If a printer's carriage runs too low, something on its rail must catch it. Heights are from the centre of one rail hole, distances outward from the rail's seat.
- Rail: 12 wide, 8 high, holes for M3 every 25 mm, counterbored 6 wide and 4.5 deep. It lies over a profile slot that takes M3 nuts.
- The carriage's ball block must stop with its lower end at height 10.8. That end spans 3 to 12.5 from the seat and 26 across.
- At the stop, the carriage body hangs 4.3 below the block, from 13 outward. A post on it hangs 11.3 below, from 23.5 outward.
- The motor can press down with 50 N, at up to 300 mm/s. The carriage, with its share of the rods and the print head, weighs about 0.3 kg.
- It must fit without drilling the rail.
- 60 a year, indoors.

One screw through an existing rail hole into the slot behind holds the stop, so the rail stays untouched. The body is a saddle, 20 wide and 18.8 long, with a groove 12.4 x 8 that sits over the rail and keeps it from turning.

Its upper face stands 10.8 mm above the screw, where the block has to stop. It is 12 mm high, which meets the block's end to within 0.5 mm of its full height yet passes 1 mm under the carriage body. The screw's head lies below that body and nearer the rail than the post, so neither strikes it.

The 4 mm roof bears on the screw: a steady 50/(3 x 4) = 4 MPa, little for ASA. The blow at 300 mm/s is harder. It brings 0.3 x 0.3²/2 = 0.0135 J, and if stop, screw and block together give 0.1 mm, the motor adds 50 x 0.0001 = 0.005 J on the way. The force then peaks near 2 x 0.0185/0.0001 = 370 N. That makes 370/(3 x 4) = 31 MPa, still under the 40 or so at which ASA yields. The screw is nearer its limit, for it stands free in the rail's counterbore, 4.5 + 2 = 6.5 mm from its hold to the middle of the roof. With a core of 2.4 mm, one of grade 8.8 gives way at 640 x 2.4³/6/6.5 = 230 N and would bend. It must be of grade 12.9, which bears 1080 x 2.4³/6/6.5 = 380 N; that is close, so change it after a blow at full speed. Plastic also meets the block more softly than metal would. It prints on its top with the groove upward and needs no support.

The model, in build123d:

```python
"""Rail stop. Origin in the centre of the rail hole, on the rail's seat; x points up the rail, z outward from the seat. Z_RAIL, Z_BLOCK and Z_STOP are heights above the printer's floor."""

from build123d import *

PLAY = 0.2
M3 = 3.4
RAIL_PITCH = 25
RAIL_HOLES = 54
Z_RAIL = 776
RAIL_W = 12
RAIL_H = 8
BLOCK_L = 45.4
RAIL_Z = [Z_RAIL + (k - (RAIL_HOLES - 1) / 2) * RAIL_PITCH for k in range(RAIL_HOLES)]
Z_BLOCK = 1422
TRAVEL = 950
Z_STOP = RAIL_Z[13]
Z = Vector(0, 0, 1)
CUT, UP = Mode.SUBTRACT, (Align.CENTER, Align.CENTER, Align.MIN)


def at(point, way=Z, across=None):
    """A place whose z points along way."""
    return Location(Plane(point, x_dir=across, z_dir=way))


def block(x, y, z, mode=Mode.ADD):
    """A box between limits."""
    with Locations((sum(x) / 2, sum(y) / 2, sum(z) / 2)):
        Box(*(abs(b - a) for a, b in (x, y, z)), mode=mode)


def boss(start, way, d, length, mode=Mode.ADD):
    with Locations(at(start, way)):
        Cylinder(d / 2, length, align=UP, mode=mode)


def bore(start, way, d, length):
    boss(start, way, d, length, CUT)


with BuildPart() as stop:
    block((-8, Z_BLOCK - BLOCK_L / 2 - TRAVEL - Z_STOP), (-10, 10), (0, 12))
    block((-20, 20), (-RAIL_W / 2 - PLAY, RAIL_W / 2 + PLAY), (0, RAIL_H), CUT)
    bore((0, 0, 0), Z, M3, 12)

result = stop.part
```
